A mobile robot chassis carries its payload on two parallel rails; this is one of them, and 200 are needed a year. Measured along the rail from midway between the axles, forward positive, wheel modules hang underneath on M8 bolts at ±290 and ±330 mm. Each bolt runs in a 16 mm steel sleeve, welded in flush with both faces, which takes the clamping force. The module's seat is a steel pad 56 mm long, 20 mm wide and 4 mm thick, centred on each pair of bolts and welded along both lower corners of the rail. Posts 20 mm square are welded underneath at -400, -240, -37 and 245 mm, and two cross members 20 mm wide and 40 mm high meet the inner side at -229 and -174 mm. Half of a 300 kg payload may rest at midspan, between wheels at ±310 mm, and each wheel twists the rail with up to 100 N m. The load face may lie at most 65 mm above the module seats. Indoor use, wet-mopped floors; push-in plugs close the ends.

The worst bending is 1,472 N × 0.62 m / 4 = 228 N m. A 20 × 20 × 3 mm tube would see about 250 MPa, above the 205 MPa yield of 304. At 20 × 40 × 3 mm the section modulus is 2,800 mm³ and the stress 81 MPa. The closed section also takes the twist: 100 N m gives about 27 MPa of shear.

Stainless tube suits the wet floor. It is sawn to 761 mm, so that it reaches past the outermost bolts and, with the 2 mm lip of its plug, ends flush with the rearmost post.

Four holes of 16.2 mm go right through from top to bottom for the sleeves. They are wider than the tube's 14 mm inside and leave 1.9 mm of each side wall, so a sleeve is guided over its full height. The sleeves nearly close off the length between them. Four of the six 3 mm cross-holes vent it during welding.

The part in CadQuery (millimetres):

```python
"""Side rail."""

import cadquery as cq

WHEELBASE = 620
TUBE, RAIL_H = 20, 40
TUBE_WALL, TUBE_INNER_R = 3, 1
TUBE_R = TUBE_INNER_R + TUBE_WALL
RAIL_REAR = -410
RAIL_FRONT = 355
RAIL_TOP = 205
RAIL_MIDDLE = RAIL_TOP - RAIL_H / 2
VENT_D, VENT_Z = 3, 188  # they let the air out while the tubes are welded shut
RAIL_VENTS_X = (-385, -208, -95, 50, 195, 340)
BOLT_PITCH = 40
RAIL_BOLTS_X = [end * WHEELBASE / 2 + side * BOLT_PITCH / 2 for end in (-1, 1) for side in (-1, 1)]
SLEEVE_HOLE = 16.2
PLUG_LIP = 2
RAIL_ENDS = (RAIL_REAR + PLUG_LIP, RAIL_FRONT - PLUG_LIP)


def rounded_bar(width, height, radius):
    return (
        cq.Workplane("YZ")
        .workplane(offset=RAIL_ENDS[0])
        .rect(width, height)
        .extrude(RAIL_ENDS[1] - RAIL_ENDS[0])
        .edges("|X")
        .fillet(radius)
    )


tube = rounded_bar(TUBE, RAIL_H, TUBE_R).cut(
    rounded_bar(TUBE - 2 * TUBE_WALL, RAIL_H - 2 * TUBE_WALL, TUBE_INNER_R)
)
bolt_holes = (
    cq.Workplane("XY")
    .pushPoints([(x, 0) for x in RAIL_BOLTS_X])
    .circle(SLEEVE_HOLE / 2)
    .extrude(RAIL_H, both=True)
)
vents = (
    cq.Workplane("XZ")
    .pushPoints([(x, VENT_Z - RAIL_MIDDLE) for x in RAIL_VENTS_X])
    .circle(VENT_D / 2)
    .extrude(TUBE, both=True)
)

result = tube.cut(bolt_holes).cut(vents)
```
